Paint mist and damp must stay out of a robot's hollow upper arm, where a flat aluminium cap closes the opening at its elbow end. Measured from the opening's centre, the mouth is Ø82.3, the cap is Ø106 and 3 mm thick, and six M4 screws stand on Ø95, the first at 30°. The joint is static, sees no pressure and is opened for service; 200 seals are needed a year.

A flat ring between the two faces is enough for a joint without pressure, and it needs no groove in the arm. NBR suits damp air and light contact with paint mist.

It is 1 mm thick and meant to be squeezed to about 0.85 mm. A thin cap with six M4 screws some 48 mm apart can't manage that all round. Solid rubber 11 mm wide and 1 mm thick has little room to bulge: even a soft grade of 40 Shore A needs about 8 MPa, which over 3190 mm² is some 26 kN, or more than 4 kN a screw. At 1.5 kN a screw it comes down to about 0.9 mm beside the screws, and the cap bows and presses it only lightly midway between them. Against mist without pressure light contact is enough, but a harder grade could lose it there, so the sheet must be ordered as 40 Shore A.

The outside follows the cap at Ø106. The inside is Ø84, just clear of the mouth, so no rubber hangs into the opening. Six Ø4.5 holes pass the screws, with 3.25 mm of rubber left on either side of each, so the seal runs unbroken inside the screws.

At this volume it is laser-cut from sheet, which needs no tool.

CAD program (FreeCAD, mm):

```python
"""Elbow gasket."""

import math
import FreeCAD as App
import Part
from FreeCAD import Vector

CLEARANCE = {3: 3.4, 4: 4.5, 5: 5.5, 6: 6.6, 8: 9, 10: 11, 12: 13.5, 16: 17.5}
GASKET = 1  # as cut


def polar(r, angle):
    return Vector(r * math.cos(math.radians(angle)), r * math.sin(math.radians(angle)), 0)


def ring(d, count, start=0):
    return [polar(d / 2, start + 360 * k / count) for k in range(count)]


ARM_MOUTH_R = (56, 41)
ARM_CAP_R = (69, 53)
ELBOW_CAP_BOLTS = (4, ring(95, 6, 30))  # thread size, spots

m, spots = ELBOW_CAP_BOLTS
holes = [Part.makeCylinder(CLEARANCE[m] / 2, GASKET, spot) for spot in spots]
holes.append(Part.makeCylinder(ARM_MOUTH_R[1] + 1, GASKET))

result = Part.makeCylinder(ARM_CAP_R[1], GASKET).cut(holes)
Part.show(result)
```
